A robot's upper arm is a pair of beams with the elbow between them, and this is one of the pair. Take the outer face, where a cover is screwed on, as datum, and angles, anticlockwise as seen from outside, from the line between the joints, which are 780 mm apart. The shoulder's disc lies 55 mm inward: spigot Ø163.8 × 4, eighteen M10 threads on a 252 circle from 10°, and 8 mm pins on a 208 circle at 90° and 270°. The elbow's lies 82 mm inward: spigot Ø115.8 × 4, sixteen M8 threads on a 182 circle from 0°, and 8 mm pins on it at 78.75° and 258.75°. Peak torques are 3,840 N m at the shoulder, shared by the pair, and 1,700 at the elbow. The arm must be light. Sixty are built a year.

For 60 a year, a metre-long shape with hollows and bosses is a sand casting, here in A356. A milling machine then faces, bores and drills it.

It is an open tray, 35 mm deep, with a 21 mm rim and a 9 mm web; bosses run inward to the two discs. The ends have radii of 146 and 106 mm, and between them the beam narrows to 154 mm. There, with its screw holes taken out, a second moment of about 5×10⁶ mm⁴ gives 1.92×10⁶ × 77 / 5×10⁶ = 30 MPa at the peak.

The screws go in from the open side through deep counterbores, with 20 mm of metal under their heads. At the elbow eight M8 are enough: 8 × 25 kN × 0.15 × 0.091 m = 2,730 N m.

Over this length the two pairs of pin holes cannot be held very closely to each other, so they are reamed to 8.07 mm. Twenty-four M6 threads in the rim hold the cover.

The model, in CadQuery:

```python
"""Near beam."""

import math
import cadquery as cq

UPPER_ARM = 780
BEAM_R0, BEAM_R1, BEAM_WAIST = 146, 106, 1520  # ends, and radius of the flanks
NEAR_SEAM = 195
BEAM_BAND, BEAM_DEPTH, BEAM_CROWN, BEAM_FLARE = 17, 35, 16, 40
BEAM_RIM, BEAM_WEB, BOSS_FLOOR = 21, 9, 20
COVER_INSET = 11
COVER_ROWS = (61, 173, 281, 393, 503, 609, 715)
COVER_ANGLES = (100, 140, 180, 220, 260), (-78, -39, 0, 39, 78)
DRAFT, LEAD_IN = 1.5, 0.5
BEAM_SLIP = 0.07  # clearance of the dowels in their holes; over this length the two pairs cannot be held very closely to each other
PITCH = {3: 0.5, 4: 0.7, 5: 0.8, 6: 1, 8: 1.25, 10: 1.5, 12: 1.75, 16: 2}
CLEARANCE = {3: 3.4, 4: 4.5, 5: 5.5, 6: 6.6, 8: 9, 10: 11, 12: 13.5, 16: 17.5}
COUNTERBORE = {3: 6.5, 4: 8, 5: 9.5, 6: 11, 8: 15, 10: 18, 12: 20, 16: 25}


class Size:
    """One size of gearbox. z is the output axis."""

    def __init__(self, tag, flange):
        self.tag = tag
        self.flange = flange  # inner face, outer face, spigot, outside


LARGE = Size("Large", flange=(122, 140, 164, 292))
MIDDLE = Size("Middle", flange=(98, 113, 116, 210))
LINK_SCREWS = {"Large": (10, 18, 126, 10), "Middle": (8, 16, 91, 0)}  # on the flanges: screw, count, radius, first angle
LINK_DOWELS = {"Large": (8, 2, 104, 90), "Middle": (8, 2, 91, 78.75)}


def polar(r, angle):
    return r * math.cos(math.radians(angle)), r * math.sin(math.radians(angle))


def circle_of(count, r, start=0):
    return [polar(r, start + 360 * k / count) for k in range(count)]


def lean_in(height):
    return height * math.tan(math.radians(DRAFT))


def turn(profile, x):
    """Revolves (radius, z) points about the upright axis at x."""
    return cq.Workplane("XZ", origin=(x, 0, 0)).polyline(profile).close().revolve(360, (0, 0), (0, 1))


def flank_centre(r0, r1, length, flank):
    x = ((r0 + flank) ** 2 - (r1 + flank) ** 2 + length**2) / (2 * length)
    return cq.Vector(x, math.sqrt((r0 + flank) ** 2 - x * x))


def waisted(r0, r1, length, flank, inset=0, z=0):
    """Two round ends joined by hollow flanks."""
    centre, end = flank_centre(r0, r1, length, flank), cq.Vector(length, 0)
    a = centre.normalized() * (r0 - inset)
    b = end + (centre - end).normalized() * (r1 - inset)
    waist = centre.y - flank - inset
    return (
        cq.Workplane("XY", origin=(0, 0, z))
        .moveTo(a.x, a.y)
        .threePointArc((inset - r0, 0), (a.x, -a.y))
        .threePointArc((centre.x, -waist), (b.x, -b.y))
        .threePointArc((length + r1 - inset, 0), (b.x, b.y))
        .threePointArc((centre.x, waist), (a.x, a.y))
        .wire()
        .val()
    )


BEAM_ENDS = (LARGE, 0, BEAM_R0), (MIDDLE, UPPER_ARM, BEAM_R1)


def blend(*levels):
    """Straight walls through (z, inset of the beam's plan) levels."""
    wires = [waisted(BEAM_R0, BEAM_R1, UPPER_ARM, BEAM_WAIST, inset, z) for z, inset in levels]
    return cq.Workplane(obj=cq.Solid.makeLoft(wires, True))


def cover_points():
    centre, r = flank_centre(BEAM_R0, BEAM_R1, UPPER_ARM, BEAM_WAIST), BEAM_WAIST + COVER_INSET
    flanks = [(x, way * (centre.y - math.sqrt(r * r - (x - centre.x) ** 2))) for x in COVER_ROWS for way in (-1, 1)]
    return flanks + [(x + u, v) for (_, x, end), angles in zip(BEAM_ENDS, COVER_ANGLES) for u, v in (polar(end - COVER_INSET, a) for a in angles)]


def boss_face(s):
    """The near beam stands on the flanges."""
    return s.flange[1] - NEAR_SEAM


def beam_room():
    """The cable way and the bosses' bores, with a lead-in at their mouths."""
    floor = BEAM_WEB - BEAM_DEPTH
    room = blend((0, BEAM_RIM), (floor, BEAM_RIM + lean_in(-floor))).edges("<Z").fillet(3)
    for s, x, _ in BEAM_ENDS:
        bore, low = s.flange[2] / 2, boss_face(s)
        room = room.union(turn([(0, low), (bore + LEAD_IN, low), (bore, low + LEAD_IN), (bore, floor + 1), (0, floor + 1)], x))
    return room


def beam_boss(s, x, r):
    """A drafted boss, flared into the beam on its inner side."""
    end, root = boss_face(s), r - 1.2
    rim = lambda z: root + lean_in(z + BEAM_BAND)
    flare = min(BEAM_FLARE, -BEAM_DEPTH - end - 4)
    corner = (rim(-BEAM_DEPTH) - 0.5, -BEAM_DEPTH)
    profile = (
        cq.Sketch()
        .polygon([
            (0, -BEAM_BAND), (r + flare + 110, -BEAM_BAND), (r + flare + 2, 0.3 - BEAM_DEPTH),
            corner, (rim(end) - 1.5, end), (0, end), (0, -BEAM_BAND),
        ])
        .vertices(cq.selectors.NearestToPointSelector((*corner, 0)))
        .fillet(flare)
        .reset()
    )
    outer_half = cq.Workplane("XY", origin=(x + (-160 if x == 0 else 160), 0, end - 1)).box(320, 640, 1 - end, centered=(True, True, False))
    return (
        cq.Workplane("XZ", origin=(x, 0, 0))
        .placeSketch(profile)
        .revolve(360, (0, 0), (0, 1))
        .intersect(blend((-BEAM_BAND + 1, 4), (end - 1, 4 + lean_in(-end))))
        .cut(outer_half)
        .union(turn([(0, -BEAM_BAND + 1), (rim(-BEAM_BAND + 1), -BEAM_BAND + 1), (rim(end), end), (0, end)], x))
    )


def beam_casting():
    casting = blend((0, 0), (-BEAM_BAND, lean_in(BEAM_BAND)), (-BEAM_DEPTH, BEAM_CROWN)).edges("<Z").fillet(14)
    for s, x, r in BEAM_ENDS:
        casting = casting.union(beam_boss(s, x, r))
    return casting.cut(beam_room())


def make_near_beam():
    top = cq.Workplane("XY")
    beam = (
        beam_casting()
        .copyWorkplane(top)
        .pushPoints(cover_points())
        .cboreHole(6 - PITCH[6], 6, 13, depth=13 + 3 * PITCH[6])
    )
    for s, x, _ in BEAM_ENDS:
        face = boss_face(s)
        screw, *pattern = LINK_SCREWS[s.tag]
        points = circle_of(*pattern) if s is LARGE else circle_of(*pattern)[1::2]
        beam = (
            beam.copyWorkplane(top)
            .pushPoints([(x + u, v) for u, v in points])
            .cboreHole(CLEARANCE[screw], COUNTERBORE[screw], -face - BOSS_FLOOR, depth=-face)
        )
        dowels = (
            cq.Workplane("XY", origin=(x, 0, face))
            .pushPoints(circle_of(*LINK_DOWELS[s.tag][1:]))
            .circle((8 + BEAM_SLIP) / 2)
            .extrude(16)
        )
        beam = beam.cut(dowels)
    return beam


result = make_near_beam()
```
